This part joins a pipe-welding chuck to the slewing ring that turns it. Distances are from the slewing ring's front face, forward positive.

- Slewing ring: 745.5 mm bore, eighteen M12 threads 20 mm deep on a 785 mm circle. Inside it a fixed ring begins at −11.5 mm with a 705 mm bore and narrows to 634 mm at −44 mm.
- Chuck: a 689 mm spigot, 7 mm long, ends at +60 mm. Six M16 screws on a 660 mm circle, in three pairs 30° apart, reach back to +31 mm. Everything else on the chuck's back stays in front of +67 mm.
- A current brush presses forward at +48 mm, on a track from 1,020 to 1,080 mm diameter. Insulation in the headstock keeps the current out of the slewing ring.
- Pipe of 610 mm passes through and must not catch at the slewing ring.
- Load: 24.5 kN across the axis at +212 mm, turning at up to 2 rpm.
- 30 a year.

The part has to centre two neighbours, carry current and leave a large hole. Cast iron does this. At 30 a year a sand pattern pays, and milling from plate would waste most of the metal.

The load's moment is 24.5 kN × 0.212 m = 5.2 kN m, only about 1.5 kN on the worst of eighteen bolts. So the metal goes where the bolts are: 66 mm thick at the hub, 18 mm at the rim. The rim reaches 1,100 mm, and its back is left bare as the brush track.

A register of 689.06 mm, 6 mm deep, takes the chuck. A 745.44 mm spigot, 4 mm long, enters the slewing ring. Both are ground, the second after the plate is turned over and set true to the first. The M12 heads sink 13 mm, just under the front face.

The bore is 620 mm with a 30° lead-in. A nose carries it 25 mm into the slewing ring, so a pipe pushed in from the front clears the fixed ring's 634 mm edge. From behind there is only a 2 mm chamfer, so the pipe must be held near the centre.

CAD program (FreeCAD, mm):

```python
"""Faceplate. z = 0 is the chuck's front face, 178 mm in front of the slewing ring's front face, from which the brief measures; forward is positive in both."""

import math
import FreeCAD as App
import Part
from FreeCAD import Vector

WAYS = (0, 120, 240)
EDGE = 1  # chamfer of outer edges and lead-ins
HUB_R = 345
HUB_Z = -118
HUB_END_R = HUB_R - 0.5
MAIN_R, MAIN_ANGLES = 330, [way + a for way in WAYS for a in (45, 75)]
SCREWS = {6: (1, 6.6, 11, 10, 5), 8: (1.25, 9, 14, 13, 6), 12: (1.75, 13.5, 20, 18, 10), 16: (2, 17.5, 26, 24, 14)}
PLATE_R, PLATE_BORE_R, PLATE_Z, PLATE_RIM_Z = 550, 310, -112, -130
BORE_LEAD, BORE_LEAD_ANGLE = 4, 30  # leads the end of a pipe in
TRACK_R, TRACK_STEP = 500, 4  # the back of the rim is a bare, machined track for the headstock's welding return brush
PLATE_WEB_Z, PLATE_HUB_R, PLATE_HUB_Z, PLATE_FILLET = -138, 405, -178, 10
NOSE_R, NOSE_Z = 317, -203  # carries the bore on into the slewing ring
CHANNEL_R, CHANNEL_Z, CHANNEL_DRAFT, CHANNEL_FILLET = 364, -150, 1.5, 3  # cast between nose and mounting face
REGISTER_R, PLATE_CHAMFER = HUB_END_R + 0.03, 2
PLATE_HOLE_D, PLATE_HOLE_ANGLE, PLATE_HOLE_Z = 8, 266, -183
MOUNT_R = 785 / 2
MOUNT_ANGLES = range(0, 360, 20)
MOUNT_SINK = 13
SLEW_GEAR_BORE = 745.5
SPIGOT_R, SPIGOT_Z = SLEW_GEAR_BORE / 2 - 0.03, PLATE_HUB_Z - 4  # centres the faceplate in the toothed ring
DOWN = Vector(0, 0, -1)


def polar(r, angle, z=0):
    return Vector(r * math.cos(math.radians(angle)), r * math.sin(math.radians(angle)), z)


def channel():
    """The faceplate's back from the spigot's end to the nose's."""
    return [(CHANNEL_R, SPIGOT_Z), (CHANNEL_R - CHANNEL_DRAFT, CHANNEL_Z), (NOSE_R + CHANNEL_DRAFT, CHANNEL_Z), (NOSE_R, NOSE_Z)]


def profile(corners, chamfers, fillets):
    """A face in the XZ plane from (r, z) corners; chamfers and fillets give the size at a corner."""
    points = [Vector(r, 0, z) for r, z in corners]
    edges, ends = [], []
    for i, corner in enumerate(corners):
        p = points[i]
        back = (points[i - 1] - p).normalize()
        ahead = (points[(i + 1) % len(points)] - p).normalize()
        start = end = p
        if corner in chamfers:
            start, end = p + back * chamfers[corner], p + ahead * chamfers[corner]
            edges.append(Part.LineSegment(start, end).toShape())
        elif corner in fillets:
            radius = fillets[corner]
            half = back.getAngle(ahead) / 2
            start, end = p + back * (radius / math.tan(half)), p + ahead * (radius / math.tan(half))
            middle = p + (back + ahead).normalize() * (radius / math.sin(half) - radius)
            edges.append(Part.Arc(start, middle, end).toShape())
        ends.append((start, end))
    for i in range(len(ends)):
        edges.append(Part.LineSegment(ends[i - 1][1], ends[i][0]).toShape())
    return Part.Face(Part.Wire(Part.sortEdges(edges)[0]))


outline = profile(
    [(PLATE_BORE_R + BORE_LEAD, HUB_Z), (REGISTER_R, HUB_Z), (REGISTER_R, PLATE_Z - EDGE), (REGISTER_R + EDGE, PLATE_Z), (PLATE_R - EDGE, PLATE_Z), (PLATE_R, PLATE_Z - EDGE),
     (PLATE_R, PLATE_RIM_Z + PLATE_CHAMFER), (PLATE_R - PLATE_CHAMFER, PLATE_RIM_Z), (TRACK_R, PLATE_RIM_Z), (TRACK_R, PLATE_RIM_Z - TRACK_STEP), (PLATE_HUB_R + EDGE, PLATE_WEB_Z),
     (PLATE_HUB_R, PLATE_HUB_Z), (SPIGOT_R, PLATE_HUB_Z), (SPIGOT_R, SPIGOT_Z + EDGE), (SPIGOT_R - EDGE, SPIGOT_Z), *channel(), (PLATE_BORE_R + PLATE_CHAMFER, NOSE_Z),
     (PLATE_BORE_R, NOSE_Z + PLATE_CHAMFER), (PLATE_BORE_R, HUB_Z - BORE_LEAD / math.tan(math.radians(BORE_LEAD_ANGLE)))],
    chamfers={(TRACK_R, PLATE_RIM_Z - TRACK_STEP): EDGE, (PLATE_HUB_R, PLATE_HUB_Z): EDGE},
    fillets={(PLATE_HUB_R + EDGE, PLATE_WEB_Z): PLATE_FILLET, channel()[1]: CHANNEL_FILLET, channel()[2]: CHANNEL_FILLET},
)
plate = outline.revolve(Vector(0, 0, 0), Vector(0, 0, 1), 360)

holes = []
for angle in MOUNT_ANGLES:
    at = polar(MOUNT_R, angle, PLATE_Z)
    holes.append(Part.makeCylinder(SCREWS[12][1] / 2, PLATE_Z - PLATE_HUB_Z + EDGE, at, DOWN))
    holes.append(Part.makeCylinder(SCREWS[12][2] / 2, MOUNT_SINK, at, DOWN))
for angle in MAIN_ANGLES:
    holes.append(Part.makeCylinder(16 / 2, HUB_Z - CHANNEL_Z + EDGE, polar(MAIN_R, angle, HUB_Z), DOWN))
# A small radial hole through the nose
holes.append(Part.makeCylinder(PLATE_HOLE_D / 2, MAIN_R - PLATE_BORE_R, polar(PLATE_BORE_R - EDGE, PLATE_HOLE_ANGLE, PLATE_HOLE_Z), polar(1, PLATE_HOLE_ANGLE)))

result = plate.cut(holes)
Part.show(result)
```
